Four M4 cap screws on a 24 mm circle clamp a carbon propeller to its motor, and their 7 mm heads would dig into the laminate. This part lies between heads and hub. The hub's face is flat and 44 mm across, with a 10 mm centre bore and 4.2 mm screw holes. The joint passes 71.5 N of thrust and 3 N m at up to 3,700 rpm, in rain, and is undone whenever a propeller is changed. A year's production takes 400.

The laminate needs area under the screws. Four bare heads bear on about 98 mm² in all. One round plate, 36 mm across, offers 876 mm², nearly nine times as much, and a single piece is harder to lose than four small washers.

It is cut by laser from 2 mm 6061 sheet, then tumbled, so that no burr scores the carbon. Bare, it wouldn't do: wet aluminium corrodes where it touches carbon, and the screws can slacken as the metal goes. So it is anodised after the tumbling, 20 µm thick and sealed, on faces, edges and holes alike; the rack grips it in the centre hole, whose wall touches no carbon. About half of the coat grows outward and closes the holes by some 0.02 mm, which the screws' 0.5 mm of play easily takes. A washer whose coat has worn through is replaced when the propeller is changed.

The screw holes are 4.5 mm on the 24 mm circle. The edge of a head ends 15.5 mm from the centre, which leaves 2.5 mm of metal outside it. The centre hole is 10 mm, like the hub's bore. The plate is the same in every quarter and so adds no imbalance of its own.

The model, in CadQuery:

```python
"""Propeller washer: 6061 sheet, tumbled, then anodised 20 um thick all over and sealed."""

from math import cos, radians, sin
import cadquery as cq

CLEAR = {2.2: 2.5, 2.5: 2.9, 2.9: 3.4, 3: 3.4, 4: 4.5, 5: 5.5}      # clearance holes
BEARING_BORE = 10
SEAT_D = 36
PROP_PCD = 24
PROP_WASHER_T = 2


def polar(r, angle):
    return (r * cos(radians(angle)), r * sin(radians(angle)))


def bolt_circle(pcd, first=45):
    return [polar(pcd / 2, first + 90 * k) for k in range(4)]


result = (
    cq.Workplane("XY")
    .circle(SEAT_D / 2)
    .circle(BEARING_BORE / 2)
    .pushPoints(bolt_circle(PROP_PCD))
    .circle(CLEAR[4] / 2)
    .extrude(PROP_WASHER_T)
)
```
